Design the former for a relay's 24 V coil: 6,270 turns of 0.07 enamelled wire, with copper filling at most 0.58 of the winding space. In mm from the coil's axis, y across, z up, x forward from the insulator's pips, on which the rear end bears:

- Core: 4.5 shaft; the back of its 9.5 x 7.0 head is at x=13.7.
- Yoke: arm underside z=8.2, tongue top z=-10.9.
- Base deck: z=-12.7.
- Two tags, 0.5 square, enter sideways at x=0.8, z=-9.95, up to y=±2.5. The wire's ends are soldered to them.
- Mains: the nearest common terminals end at z=-10.5 under the winding and need 3.5 of air; contact rivets stand in front at x=14.1.

Contacts to coil are tested at 3,000 V. The coil may reach about 104 °C (estimate). Class V-0. We build 1,000,000 relays a year with one coil each.

The air above the commons limits the winding to 2 x (10.5 - 3.5) = 14.0 diameter. With a 6.4 tube and 11.2 between flanges, a 13.9 coil has 3.75 x 11.2 = 42 mm². The copper takes 6,270 x 0.00385 = 24.1 mm², a fill of 0.57.

PBT-GF30 V0 suits the hot coil and the soldering. It is injection moulded, with drafted flanges and a bore that widens from the middle to 4.8 at both ends. The tube's wall is at least 0.8.

- The rear flange is 1.6 thick, which leaves at least 0.4 on each side of the tags' 0.65 holes. A 0.5 square measures 0.71 over its corners, so it bites.
- A groove 0.7 deep in that flange leads the wire's start out behind the layers.
- The front flange is 0.9 thick and 15.8 wide. It stands on the deck and screens the winding from the contact posts.
- The length of 13.7 fills the space between pips and core head.

The part in CadQuery (millimetres):

```python
"""Bobbin."""

import math

import cadquery as cq

DRAFT = 0.5
WALL = 0.8
PLAY = 0.1
COIL_TOP = 13.3
DECK = 10.8
RIB_T = 0.9
YOKE_X = -12.1
YOKE_T = 1.8
POLE_X, AXIS_Z = 5.4, 23.5  # front of the core's head and height of the coil's axis, in the relay's own coordinates
CORE_D = 4.5
HEAD_H = 1.0
LINER_T = 0.8
PIP_H = 0.2
BOBBIN_X = YOKE_X + YOKE_T + LINER_T + PIP_H
BOBBIN_L = POLE_X - HEAD_H - BOBBIN_X
TUBE_D, FLANGE_W, REAR_FLANGE_D, REAR_FLANGE_T = 6.4, 15.8, 14.6, 1.6
GROOVE_W, GROOVE_T = 1.0, 0.7
TAG_T = 0.5
TAG_HOLE = 0.65
TAG_ROOT = 2.5
TAG_SEAT = 5.0
TAG_X, TAG_Z = BOBBIN_X + REAR_FLANGE_T / 2, COIL_TOP + TAG_T / 2

r, foot, tag = FLANGE_W / 2, DECK - AXIS_Z, TAG_Z - AXIS_Z
slope = math.tan(math.radians(DRAFT))

rear_flange = (
    cq.Workplane("YZ")
    .circle(REAR_FLANGE_D / 2)
    .extrude(REAR_FLANGE_T + PLAY)
    .moveTo(0, (tag - WALL) / 2)
    .rect(2 * TAG_SEAT, WALL - tag)
    .extrude(REAR_FLANGE_T + PLAY)
)
front_flange = (
    cq.Workplane("YZ", origin=(BOBBIN_L, 0, 0))
    .polyline([(r - 2, foot), (r, foot + 2), (r, r), (-r, r), (-r, foot + 2), (2 - r, foot)])  # it stands on the deck
    .close()
    .extrude(-RIB_T - PLAY)
    .edges("|X and >Z")
    .fillet(3.5)
)

# The flanges' inner faces draft away from the middle plane
x0, x1, spread = REAR_FLANGE_T, BOBBIN_L - RIB_T, FLANGE_W * slope
winding = (
    cq.Workplane("XY")
    .polyline([
        (x0, 0), (x0 - spread, -FLANGE_W), (x1 + spread, -FLANGE_W),
        (x1, 0), (x1 + spread, FLANGE_W), (x0 - spread, FLANGE_W),
    ])
    .close()
    .extrude(FLANGE_W, both=True)
)
bobbin = rear_flange.union(front_flange).cut(winding)

# The tags' seats, and a groove that leads the wire's start in behind the layers
for s in (-1, 1):
    seat = (
        cq.Workplane("XZ", origin=(0, s * TAG_SEAT, 0))
        .moveTo(TAG_X - BOBBIN_X, tag)
        .circle(TAG_HOLE / 2)
        .extrude(s * (TAG_SEAT - TAG_ROOT))
    )
    bobbin = bobbin.cut(seat)

groove_x, groove_z = GROOVE_T + PLAY, GROOVE_W + PLAY
groove = (
    cq.Workplane("XZ", origin=(REAR_FLANGE_T + PLAY - groove_x / 2, 0, PLAY - TUBE_D / 2 - groove_z / 2))
    .rect(groove_x, groove_z)
    .workplane(offset=r)
    .rect(groove_x + 2 * r * slope, groove_z + 2 * r * slope)
    .loft(ruled=True)
)
tube = cq.Workplane("YZ").circle(TUBE_D / 2).extrude(BOBBIN_L)

bore_r = CORE_D / 2 + 1.5 * PLAY
bore = (
    cq.Workplane("XY")
    .polyline([
        (0, 0), (0, bore_r), (BOBBIN_L / 2, bore_r - BOBBIN_L / 2 * slope),
        (BOBBIN_L, bore_r), (BOBBIN_L, 0),
    ])
    .close()
    .revolve(360, (0, 0, 0), (1, 0, 0))
)

result = bobbin.cut(groove).union(tube).cut(bore)
```
